A wind turbine's charge controller hangs on an outside wall (IP54). Design the case behind its lid, 4,000 a year. Sizes in mm from the middle of the back, y up.

- Wall bracket: four M4 screws reach 9 into the case at x ±36, y ±64.
- Board, 128 × 100: centre at y 27, underside 20 out, M3 screws at ±59 and ±45 from its centre.
- Six transistors under the board, 5 thick, 18.5 apart at y 41, each with an M3 screw whose head and washer add 3.4. They shed 17 W through a pad of 116 × 28, centred at y 37 and 0.4 thick.
- Two M20 × 1.5 cable glands with locknuts, pointing down, at x ±20, 27 out.
- Lid, 140 × 185: M4 screws at x ±63, y ±85.5, on a 2 mm foam gasket squeezed 30%. Its switch reaches in to 20 out, below the board.

Seventeen watts must get out of a box that lets no water in, so the case itself is the heat sink. One A380 die casting provides walls, bosses and ledge together. It is 46 mm deep, parts at the rim and is powder coated.

The transistors sit on a ledge 10 mm out. Pad, package and screw head then end at 18.8 mm, 1.2 mm under the board. The ledge is hollowed from behind to a 3 mm wall, because a thick lump would cast porous.

No screw opens a path for water. The bracket's M4 threads are blind, 10 mm deep in bosses 14.5 mm high. The lid's threads run through corner posts, which the gasket shuts off from the inside.

Round each lid screw a stop stands 1.4 mm above the rim, so the foam is squeezed by 30% and no more. The wall is about 3.9 mm thick at the glands, which seal on 28 mm spot faces.

CAD program (CadQuery, mm):

```python
"""Controller case."""

import math
import cadquery as cq

DRAFT_OUT, DRAFT_IN = 1, 2
CAST_RADIUS = 1
BOX_W, BOX_L, BOX_H, BOX_WALL, BOX_CORNER = 140, 185, 46, 3, 7
BOX_SCREW_X, BOX_SCREW_Y, BOX_BOSS_D, BOX_BOSS_H = 36, 64, 8, 14.5  # blind bosses, screwed from behind the bracket
LID_SCREW_X, LID_SCREW_Y, LID_BOSS_D = BOX_W / 2 - BOX_CORNER, BOX_L / 2 - BOX_CORNER, 12
LID_STOP_D, LID_STOP_H = 7, 1.4  # the lid is screwed down on four stops, and squeezes the foam by 30%
GLAND_WALL, POST_CORE_D, POST_CORE_DEPTH = 4, 9, BOX_H - 8
BOARD_Y = 27
BOARD_Z = 20
BOARD_SCREW_X, BOARD_SCREW_Y, BOARD_BOSS_D = 59, 45, 6
BRIDGE_PITCH = 37
BRIDGE_ROW_Y = -7
BRIDGE_REACH = 21
PHASE_X = [k * BRIDGE_PITCH for k in (-1, 0, 1)]
RECTIFIER_X, BRAKE_X = ([x + side * BRIDGE_PITCH / 4 for x in PHASE_X] for side in (-1, 1))
BRIDGE_Y = BOARD_Y + BRIDGE_ROW_Y + BRIDGE_REACH
LEDGE_Z, LEDGE_DRAFT = 10, 10
HEAT_PAD_W = 116
HEAT_PAD_L = 28
HEAT_PAD_Y = BRIDGE_Y - 4
GLAND_X = 20
GLAND_Z = 27
GLAND_THREAD = 20
GLAND_SEAT_D = 28
GLAND_Y = 0.8 - BOX_L / 2  # the spot faces
BOX_THREAD, LID_THREAD, BOARD_THREAD = 4, 4, 3
BOX_THREAD_DEPTH, BOARD_THREAD_DEPTH, BRIDGE_THREAD_DEPTH = 10, 7, 6.5
PITCH = {3: 0.5, 4: 0.7, 5: 0.8, 6: 1, 10: 1.5, 16: 2}  # coarse threads, ISO 261


def lean(height, angle):
    return height * math.tan(math.radians(angle))


def facing_down(z):
    return cq.Plane(origin=(0, 0, z), xDir=(1, 0, 0), normal=(0, 0, -1))


def rounded_rect(width, length, radius):
    return cq.Sketch().rect(width, length).vertices().fillet(radius)


def drilled_depth(thread, depth):
    """To the point of the tap drill, whose lips go three pitches past the thread."""
    return depth + 3 * PITCH[thread] + lean((thread - PITCH[thread]) / 2, 31)


def tapped(thread, depth):
    """A blind tapped hole, from z = 0 down."""
    core, lips = (thread - PITCH[thread]) / 2, depth + 3 * PITCH[thread]
    return (
        cq.Workplane("XZ")
        .polyline([
            (0, 0),
            (thread / 2, 0),
            (thread / 2, -depth),
            (core, -depth),
            (core, -lips),
            (0, -drilled_depth(thread, depth)),
        ])
        .close()
        .revolve(360, (0, 0, 0), (0, 1, 0))
        .val()
    )


def bridge_screw_places():
    return [(x, BRIDGE_Y) for x in sorted(RECTIFIER_X + BRAKE_X)]


def case_room():
    room = cq.Workplane(facing_down(BOX_H)).placeSketch(box_mouth()).extrude(BOX_H - BOX_WALL, taper=DRAFT_IN)
    gland_wall = (  # the wall is thicker for the threads of the glands
        cq.Workplane(facing_down(BOX_H))
        .center(0, BOX_L / 2)
        .placeSketch(rounded_rect(2 * (GLAND_X + GLAND_THREAD), 2 * GLAND_WALL, BOX_WALL))
        .extrude(BOX_H, taper=-DRAFT_IN)
    )
    ledge = (  # the ledge takes the heat of the bridge
        cq.Workplane("XY", origin=(0, HEAT_PAD_Y, BOX_WALL))
        .placeSketch(rounded_rect(HEAT_PAD_W + 3, HEAT_PAD_L + 3, 3))
        .extrude(LEDGE_Z - BOX_WALL, taper=LEDGE_DRAFT)
    )
    board_boss = cq.Solid.makeCone(
        BOARD_BOSS_D / 2 + lean(BOARD_Z - BOX_WALL, DRAFT_IN), BOARD_BOSS_D / 2, BOARD_Z - BOX_WALL
    )
    board_bosses = (
        cq.Workplane("XY", origin=(0, BOARD_Y, BOX_WALL))
        .rarray(2 * BOARD_SCREW_X, 2 * BOARD_SCREW_Y, 2, 2)
        .eachpoint(lambda loc: board_boss.moved(loc), True)
    )
    box_boss = cq.Solid.makeCone(
        BOX_BOSS_D / 2 + lean(BOX_BOSS_H - BOX_WALL, DRAFT_IN), BOX_BOSS_D / 2, BOX_BOSS_H - BOX_WALL
    )
    box_bosses = (
        cq.Workplane("XY", origin=(0, 0, BOX_WALL))
        .rarray(2 * BOX_SCREW_X, 2 * BOX_SCREW_Y, 2, 2)
        .eachpoint(lambda loc: box_boss.moved(loc), True)
    )
    return (
        room.cut(gland_wall)
        .cut(ledge)
        .cut(board_bosses)
        .cut(box_bosses)
        .faces("<Z")
        .edges()
        .fillet(CAST_RADIUS)
    )


def ledge_hollow():
    """Cored from the back, round the bosses of the bridge's screws."""
    deep = LEDGE_Z - BOX_WALL
    boss = cq.Solid.makeCone(BOARD_BOSS_D / 2, BOARD_BOSS_D / 2 + lean(deep, 2 * DRAFT_IN), deep)
    bosses = cq.Workplane("XY").pushPoints(bridge_screw_places()).eachpoint(lambda loc: boss.moved(loc), True)
    return (
        cq.Workplane("XY", origin=(0, HEAT_PAD_Y, 0))
        .placeSketch(rounded_rect(HEAT_PAD_W - 2, HEAT_PAD_L - 2, 3))
        .extrude(deep, taper=LEDGE_DRAFT)
        .cut(bosses)
        .faces(">Z")
        .edges()
        .fillet(CAST_RADIUS)
    )


def case_casting():
    casting = (  # widest at the rim, where the die parts
        cq.Workplane(facing_down(BOX_H))
        .placeSketch(rounded_rect(BOX_W, BOX_L, BOX_CORNER))
        .extrude(BOX_H, taper=DRAFT_OUT)
        .faces("<Z")
        .edges()
        .fillet(CAST_RADIUS)
    )
    stops = (
        cq.Workplane("XY", origin=(0, 0, BOX_H))
        .rarray(2 * LID_SCREW_X, 2 * LID_SCREW_Y, 2, 2)
        .circle(LID_STOP_D / 2)
        .extrude(LID_STOP_H, taper=2 * DRAFT_IN)
    )
    post_cores = (  # the corner posts are cored from the back
        cq.Workplane("XY")
        .rarray(2 * LID_SCREW_X, 2 * LID_SCREW_Y, 2, 2)
        .circle(POST_CORE_D / 2)
        .extrude(POST_CORE_DEPTH, taper=2.5)
        .faces(">Z")
        .edges()
        .fillet(CAST_RADIUS)
    )
    return casting.cut(case_room()).cut(ledge_hollow()).union(stops).cut(post_cores)


def box_mouth(boss=LID_BOSS_D):
    return (
        cq.Sketch()
        .rect(BOX_W - 2 * BOX_WALL, BOX_L - 2 * BOX_WALL)
        .rarray(BOX_W, BOX_L, 2, 2)
        .rect(2 * BOX_CORNER + boss, 2 * BOX_CORNER + boss, mode="s")
        .reset()
        .vertices("not (<X or >X or <Y or >Y)")
        .fillet(boss / 2 - 1)
        .reset()
        .vertices("<X or >X or <Y or >Y")
        .fillet(2.5)
        .reset()
    )


board_hole = tapped(BOARD_THREAD, BOARD_THREAD_DEPTH)
board_holes = (
    cq.Workplane("XY", origin=(0, BOARD_Y, BOARD_Z))
    .rarray(2 * BOARD_SCREW_X, 2 * BOARD_SCREW_Y, 2, 2)
    .eachpoint(lambda loc: board_hole.moved(loc), True)
)
bridge_hole = tapped(BOARD_THREAD, BRIDGE_THREAD_DEPTH)
bridge_holes = (
    cq.Workplane("XY", origin=(0, 0, LEDGE_Z))
    .pushPoints(bridge_screw_places())
    .eachpoint(lambda loc: bridge_hole.moved(loc), True)
)
case = case_casting().cut(board_holes).cut(bridge_holes)
case = (
    case.faces(">Z")
    .workplane(origin=(0, 0, 0))
    .rarray(2 * LID_SCREW_X, 2 * LID_SCREW_Y, 2, 2)
    .hole(LID_THREAD)  # the gasket's eyes shut these off from the room
)
box_hole = tapped(BOX_THREAD, BOX_THREAD_DEPTH)
box_holes = (
    cq.Workplane(facing_down(0))
    .rarray(2 * BOX_SCREW_X, 2 * BOX_SCREW_Y, 2, 2)
    .eachpoint(lambda loc: box_hole.moved(loc), True)
)
glands = cq.Workplane("XZ", origin=(0, GLAND_Y, GLAND_Z)).pushPoints([(-GLAND_X, 0), (GLAND_X, 0)])
gland_seats = glands.circle(GLAND_SEAT_D / 2).extrude(2, combine=False)
gland_holes = glands.circle(GLAND_THREAD / 2).extrude(2 * BOX_WALL, combine=False, both=True)  # M20 x 1.5, EN 60423
case = case.cut(box_holes).cut(gland_seats).cut(gland_holes)

result = case
```
